A forged hook hangs by its shank through a bearing, and this part holds it there. If it comes off, the load falls. The datum is the bearing face it rests on.

- Shank: M20 × 1.5, with a 4 mm cross hole centred 15 mm beyond the face. A spring pin 4 × 30 mm goes through it.
- Bearing face: a ring from 20.2 mm to about 34 mm.
- The hook must keep about 0.3 mm of end play, set at assembly.
- Load 8.9 kN, proof load 13.4 kN, while the hook turns.
- In the tighter of its two places it stands in a window 44 mm wide and 19.7 mm high.
- Damp, dusty, knocked about.
- Two in each hoist, 3,000 a year.

The pin must lock the nut wherever the end play comes right, so the nut is castellated. Three slots straight across make six notches, and a sixth of a turn on a 1.5 mm pitch is 0.25 mm, fine enough to set 0.3 mm of play.

The slots are 5 mm wide for the 4 mm pin and 5.5 mm deep. The nut is 18 mm high, which puts the pin 3 mm below its end, well inside the notches, and fits the window. Below the slots 12.5 mm of full thread remains: the shank's thread fills three quarters of the cylinder where it would shear, at 18.4 mm, and 13.4 kN over 0.75 × π × 18.4 × 12.5 mm² is 25 N/mm².

It is round, 32 mm across. That stays on the bearing face, covers the ends of the 30 mm pin and leaves no corners to catch in the window; the slots also take the tightening tool.

The material is 42CrMo4, turned from bar, tapped, then slotted in three straight passes.

The model, in CadQuery:

```python
"""Hook nut, drawn up from its slotted end at Z = 0; the bearing face is on top, at Z = 18."""

import cadquery as cq

NUT = 18
HOOK_THREAD = (20, 1.5)
CASTLE = (5, 5.5)

slots = (
    cq.Workplane("XY")
    .polarArray(0, 90, 60, 3, fill=False)
    .box(40, *CASTLE, centered=(True, True, False))
)

nut = (
    cq.Workplane("XY")
    .circle(32 / 2)
    .extrude(NUT)
    .edges("%CIRCLE")
    .chamfer(1)
    .faces(">Z")
    .workplane()
    .hole(HOOK_THREAD[0])
    .cut(slots)
)

result = nut
```
